A fitter presses this part with a screwdriver to free a wire from a spring clamp. Y runs out from the transformer's core, Z up.

It slides in a shaft through the housing's roof, Z 38.3 down to 32.5, at Y 19 to 23. The shaft is 3.8 mm wide at the top and 3.7 mm at the bottom. From the top down to Z 33.4 it widens to 4.9 mm between Y 21.3 and 23. Below the roof is a chamber with its front wall at Y 24, open underneath until the housing is fitted.

The part presses the spring at Y 23.1, where its face lies at Z 25.6 and slopes 5 degrees. Behind Y 21.9 the spring rises at 45 degrees. The stroke is 3.4 mm against about 32 N; a heavy hand may bottom it with 100 N. It must stay captive, end flush with the roof and be easy to see. 280,000 a year.

The part has to enter from below and then stay, so its head is a snap. A slit 8.3 mm deep splits it into two cheeks, 1.1 mm thick, with 0.55 mm barbs that open into the wide part of the shaft. Each cheek bends 0.4 mm on the way in, a strain of 1.5 x 1.1 x 0.4 / 7.1² = 1.3%. A shoulder under the roof stops it going up.

It is moulded in orange glass-filled PBT, which takes up little water and so keeps its fit in the shaft.

The shank is 3.4 x 3.6 mm. Its foot reaches forward to a nose of 0.8 mm radius over the spring's flat part, backed by the chamber's wall 0.1 mm away. The back is cut away at 70 degrees to clear the rising spring. The round nose meets the flat spring along a line 3.4 mm long, so 100 N would raise a peak of about 350 MPa, well over the plastic's strength of some 120 MPa. The nose therefore flattens a little: at 120 MPa a flat 100 / (3.4 x 120) = 0.25 mm wide carries the load, and costs only 0.01 mm of height. A shallow cross slot keeps the screwdriver from slipping.

The part in build123d (millimetres):

```python
"""Release button."""

from math import cos, radians, sin, tan
from build123d import *

DRAFT, PLAY, FIT = 0.5, 0.1, 0.2  # FIT covers the scatter of two mouldings
HOOD_TOP = 38.3
STEP_Y = 17
ENTRY_Y = 27.6
ROOF_Y = 24
ROOF_Z = 32.5
BAR_BACK = 12.6
SPRING_T = 0.5
SPRING_R = 2.5
LEG_ANGLE = 45
LEG_L = 6.1
TREAD_ANGLE = 5
TREAD_L = 3.4
LOOP_R, LOOP_Z = SPRING_R + SPRING_T, 27.8
LOOP_Y = BAR_BACK + LOOP_R
BUTTON_W = 3.4
BUTTON_BACK = 19.2
BUTTON_FRONT = 22.8
BUTTON_SLOT = 1.2
NOSE_R = 0.8
NOSE_ANGLE = 70
SPLIT_Z = 30
BUTTON_BARB = 0.55
BARB_Y = 21.5
BARB_Z = 37.1
NOSE_Y = ROOF_Y - PLAY - NOSE_R


def drafted(width, y0, y1, z0, z1, xs=(0,)):
    """Blocks centred on xs that narrow by the draft from z0 to z1."""
    with BuildPart(mode=Mode.PRIVATE) as blocks:
        with BuildSketch(Plane.XY.offset(z0)):
            with Locations(*[(x, (y0 + y1) / 2) for x in xs]):
                Rectangle(width, y1 - y0)
        extrude(amount=z1 - z0, taper=DRAFT)
    return blocks.part


def on_leg(angle, out, along):
    """A step (Y, Z) on a part of the spring that slopes down at this angle: out across it, then along it."""
    a = radians(angle)
    return Vector(out * sin(a) + along * cos(a), out * cos(a) - along * sin(a))


LOOP = Vector(LOOP_Y, LOOP_Z)
LEG_ROOT = on_leg(LEG_ANGLE, SPRING_R + SPRING_T / 2, 0)
HOLLOW = LEG_ROOT + on_leg(LEG_ANGLE, 0, LEG_L)
KNEE = HOLLOW + on_leg(TREAD_ANGLE, 0, TREAD_L)
OVER_KNEE = LOOP + KNEE + on_leg(TREAD_ANGLE, SPRING_T / 2 + NOSE_R, 0)
NOSE = Vector(NOSE_Y, OVER_KNEE.Y + (OVER_KNEE.X - NOSE_Y) * tan(radians(TREAD_ANGLE)))

heel, front = NOSE - on_leg(NOSE_ANGLE, NOSE_R, 0), NOSE_Y + NOSE_R
side, barb = BUTTON_W / 2, BUTTON_W / 2 + BUTTON_BARB
with BuildPart() as button:
    with BuildSketch(Plane.YZ):
        Polygon((BUTTON_BACK, HOOD_TOP), (BUTTON_BACK, heel.Y + (heel.X - BUTTON_BACK) * tan(radians(NOSE_ANGLE))),
                heel, (front, NOSE.Y), (front, ROOF_Z), (BUTTON_FRONT, ROOF_Z), (BUTTON_FRONT, HOOD_TOP), align=None)
        with Locations(NOSE):
            Circle(NOSE_R)
        with Locations(((BUTTON_BACK + BUTTON_FRONT) / 2, HOOD_TOP)):
            Rectangle(BUTTON_SLOT, BUTTON_SLOT, mode=Mode.SUBTRACT)  # for a screwdriver's blade
    extrude(amount=side, both=True)
    # the head is split into two barbed cheeks, which snap into the housing from below and keep the button there
    with BuildSketch(Plane.XZ.offset(-BUTTON_FRONT)):
        Polygon((-barb, BARB_Z), (barb, BARB_Z), (barb, BARB_Z + FIT), (side, HOOD_TOP), (-side, HOOD_TOP),
                (-barb, BARB_Z + FIT), align=None)
    extrude(amount=BUTTON_FRONT - BARB_Y)
    add(drafted(BUTTON_SLOT, STEP_Y, ENTRY_Y, HOOD_TOP, SPLIT_Z), mode=Mode.SUBTRACT)

result = button.part
```
